Above the blades of a four-bladed drone propeller lies a part that supports the top ends of the blade screws, so that they aren't loaded from one side only.

Measured from the propeller's axis:
- M5 blade screws at radius 20.5 mm, 90° apart. Under each lies a spring washer 16 mm across. Inside the washer a steel bush 7.8 mm across stands round the screw, its top level with the post's, and the tightened screw clamps this part down on it.
- A post 10 mm across, level with the washers' working height, has an M3 thread in its end.
- Four M3 socket screws with 5.5 mm heads lie lower down at radius 11.5 mm, midway between the blades. A key must reach them from above with this part in place.

Each blade pulls outwards with 1.2 kN at 7,500 rpm, and about half comes here. Every gram here turns with the rotor. Outdoor use, dry. 1,600 pieces a year.

Opposite blades pull against each other, so a cross in tension is the lightest shape that answers the load. It also leaves the four corners open for the key.

I mill it from 7075-T6 and anodise it. Each lobe is 19 mm across, which covers the 16 mm spring washer, and 2.5 mm thick under the screw's head. The arms between the lobes and the centre carry mainly tension, so they drop to 1.5 mm and 8 mm wide: 600 N over 12 mm² is 50 MPa, a small part of what the alloy stands. Small fillets ease the inner corners.

The middle is a 14 mm disc on the 10 mm post, with a 3.4 mm hole for its M3 screw. From the lower screws' centres it is about 4 mm to the nearest edge, and their heads need 2.75 mm, so heads and key both pass.

The part in CadQuery (millimetres):

```python
"""Hub plate."""

import cadquery as cq

CLEAR = {2: 2.4, 3: 3.4, 4: 4.5, 5: 5.2}
BLADE_R = 20.5
LOBE_D = 19
CLOVER_T, CLOVER_WEB_T, CLOVER_CENTRE_D, CLOVER_ARM_W, CLOVER_FILLET = 2.5, 1.5, 14, 8, 2.2


def on_blades(diameter, height):
    """A cylinder at each of the four blades."""
    return (
        cq.Workplane("XY")
        .polarArray(BLADE_R, 0, 360, 4)
        .circle(diameter / 2)
        .extrude(height)
    )


def clover(centre_d, radius):
    """Four lobes on a cross, one for each blade."""
    # The inward corners all lie nearer the centre than this
    reach = BLADE_R - LOBE_D / 2 + 2
    return (
        cq.Workplane("XY")
        .circle(centre_d / 2)
        .extrude(CLOVER_WEB_T)
        .union(cq.Workplane("XY").rect(2 * BLADE_R, CLOVER_ARM_W).extrude(CLOVER_WEB_T))
        .union(cq.Workplane("XY").rect(CLOVER_ARM_W, 2 * BLADE_R).extrude(CLOVER_WEB_T))
        .union(on_blades(LOBE_D, CLOVER_WEB_T))
        .edges("|Z")
        .edges(cq.selectors.BoxSelector((-reach, -reach, -1), (reach, reach, CLOVER_T)))
        .fillet(radius)
    )


result = (
    clover(CLOVER_CENTRE_D, CLOVER_FILLET)
    .union(on_blades(LOBE_D, CLOVER_T))
    .cut(on_blades(CLEAR[5], CLOVER_T))
    .cut(cq.Workplane("XY").circle(CLEAR[3] / 2).extrude(CLOVER_T))
)
```
